A hand pipette throws off its used tip when the thumb presses a button on top, which lowers a spring-loaded latch by 1.6 mm against up to 4.4 N. The button goes from outside onto the latch's head, 7.2 mm long fore and aft, 5.0 mm wide and 2.1 mm high, with a bead 0.1 mm high along each long side, 1.3 mm below its top. From the centre of that top face, a fixed bracket lies 9.2 mm below along the press direction, which runs down and 20° backward, and the cap's oval opening, 14.1 mm long and 18.1 mm wide with upright walls, has its axis 2.6 mm behind and its outer front edge 3.8 mm lower; the button takes pushes of 40 N and wiping with 70% ethanol or 10% bleach, and we need 20,000 a year.

The button has to stay on the latch, pass 40 N to it and miss the parts around it. I mould it in polypropylene, which gives over the beads without cracking. A socket with 0.8 mm walls takes the head with 0.06 mm of press along its length, and two grooves 0.15 mm deep catch the beads.

The push goes from the crown straight to the head's top: 40 N on about 15 mm² is 2.7 N/mm². Leaning 20°, the 12.4 mm skirt needs 12.4 / cos 20° = 13.2 mm of the 14.1 mm opening, but it isn't centred there. Square to the press direction, its front lies 5.27 mm ahead of the head's middle. Level with the opening's front edge that makes 5.27 / cos 20° - 3.8 × tan 20° = 4.2 mm, and the edge itself is 14.1 / 2 - 2.6 = about 4.4 mm ahead. The gap in front is thus only about 0.2 mm, and the first mouldings must be tried for rubbing there. Its lower edge stops 2.0 mm above the bracket, so 0.4 mm is left at the end of the travel.

Left solid, the crown would be about 4 mm thick over the head and would sink as it cools. A pocket over the head, 6.0 mm long and 3.4 mm wide, takes out the middle. Alone it would leave the crown about 3.7 mm thick on both sides, which would sink there, so the hollow outside the socket rises too. Both follow the crown 1.7 mm below its surface, measured along the press direction. That leaves a skin of about 0.9 mm at the thinnest, on the rear shoulder, and about 2 mm at the thickest, where the socket's walls run up into the crown. Ethanol does acetal no harm, but bleach attacks it, so acetal would miss that part of the wiping demand. Polypropylene stands both, also gives over the beads and carries 2.7 N/mm² easily; the mould is sized for its shrinkage.

CAD program (build123d, mm):

```python
"""Eject button, of polypropylene. z runs up against the press direction and x backward; the centre of the latch head's top is at (-0.2, 0, 17.5)."""

import math
from build123d import *

SIDES = (1, -1)
BUTTON = [(0.7, 10.3, 6.3, 8.3), (0.7, 14, 6.2, 8.2), (0.7, 18, 6.1, 8.1), (1.2, 20, 5.2, 6.8), (3, 21.7, 2.8, 3.8), (3.5, 22, 0.6, 1)]  # eject button: set-back, height, half-axes
LATCH_HEAD = 15.5
SKIN = 1.7  # left of the crown over the hollow, along z
CUT, KEEP = Mode.SUBTRACT, Mode.INTERSECT


def rod(d, start, end, draft=0.0):
    """A pin or hole between two points, which narrows by its draft."""
    way = Vector(end) - Vector(start)
    less = way.length * math.tan(math.radians(draft))
    place = Plane(start, z_dir=way)
    return Solid.make_cone(d / 2, d / 2 - less, way.length, place) if draft else Solid.make_cylinder(d / 2, way.length, place)


def block(x, y, z):
    """A box between limits."""
    return Solid.make_box(x[1] - x[0], y[1] - y[0], z[1] - z[0], Plane((x[0], y[0], z[0])))


def subdivide(line, closed=False):
    ring = line[-1:] * closed + line + line[:closed]
    inner = [p for a, b, c in zip(ring, ring[1:], ring[2:]) for p in ((a + b * 6 + c) / 8, (b + c) / 2)]
    return inner if closed else [line[0], (line[0] + line[1]) / 2, *inner, line[-1]]


def sculpt(cage, inset=0):
    """The smooth solid in a cage of rings, with flat ends; inset gives the room behind a wall."""
    rings = [subdivide(subdivide(ring, True), True) for ring in cage]
    net = list(zip(*(subdivide(subdivide(list(line))) for line in zip(*rings))))
    rows = []
    for below, row, above in zip(net[:1] + net, net, net[1:] + net[-1:]):
        points = [p - (row[(k + 1) % len(row)] - row[k - 1]).cross(above[k] - below[k]).normalized() * inset for k, p in enumerate(row)]
        if inset and (row is below or row is above):
            points = [Vector(p.X, p.Y, row[0].Z - inset) for p in points]
        rows.append(points[-2:] + points[:-1])
    side = Face.make_surface_from_array_of_points(rows, tol=0.03)
    return Solid(Shell([side, *(Face(Wire([e])) for e in side.edges() if e.is_closed)])).fix()


def oval(plane, a, b):
    """The cage ring of an oval with these half-axes."""
    return [plane.from_local_coords((1.1 * a * math.cos(k * math.pi / 4), 1.1 * b * math.sin(k * math.pi / 4))) for k in range(8)]


with BuildPart() as button:
    form = sculpt([oval(Plane((x, 0, z)), a, b) for x, z, a, b in BUTTON])
    add(form)
    for z, grow in ((BUTTON[0][1] - 1, 0.3), (LATCH_HEAD + 2, 0)):
        with BuildSketch(Plane((BUTTON[0][0], 0, z))):
            Ellipse(5 + grow, 6.7 + grow)
    loft(mode=CUT)
    with BuildPart(mode=CUT):  # the hollow rises on under the crown, round the socket's walls and between them
        with BuildSketch(Plane((BUTTON[0][0], 0, LATCH_HEAD))):
            Ellipse(4.7, 6.4)
        extrude(amount=6)
        add(Pos(Z=-SKIN) * form, mode=KEEP)
        walls = (LATCH_HEAD, LATCH_HEAD + 6)
        add(block((-4.6, 4.2), (-3.25, 3.25), walls) - block((-2.7, 3.3), (-1.7, 1.7), walls), mode=CUT)
    with BuildSketch(Plane((-0.2, 0, LATCH_HEAD))):  # socket that grips the latch's head
        Rectangle(8.8, 6.5)
        Rectangle(7.14, 4.9, mode=CUT)
    extrude(amount=2.2)
    add([rod(1, (-3.75, s * 2.1, LATCH_HEAD + 0.7), (3.35, s * 2.1, LATCH_HEAD + 0.7)) for s in SIDES], mode=CUT)

result = button.part
```
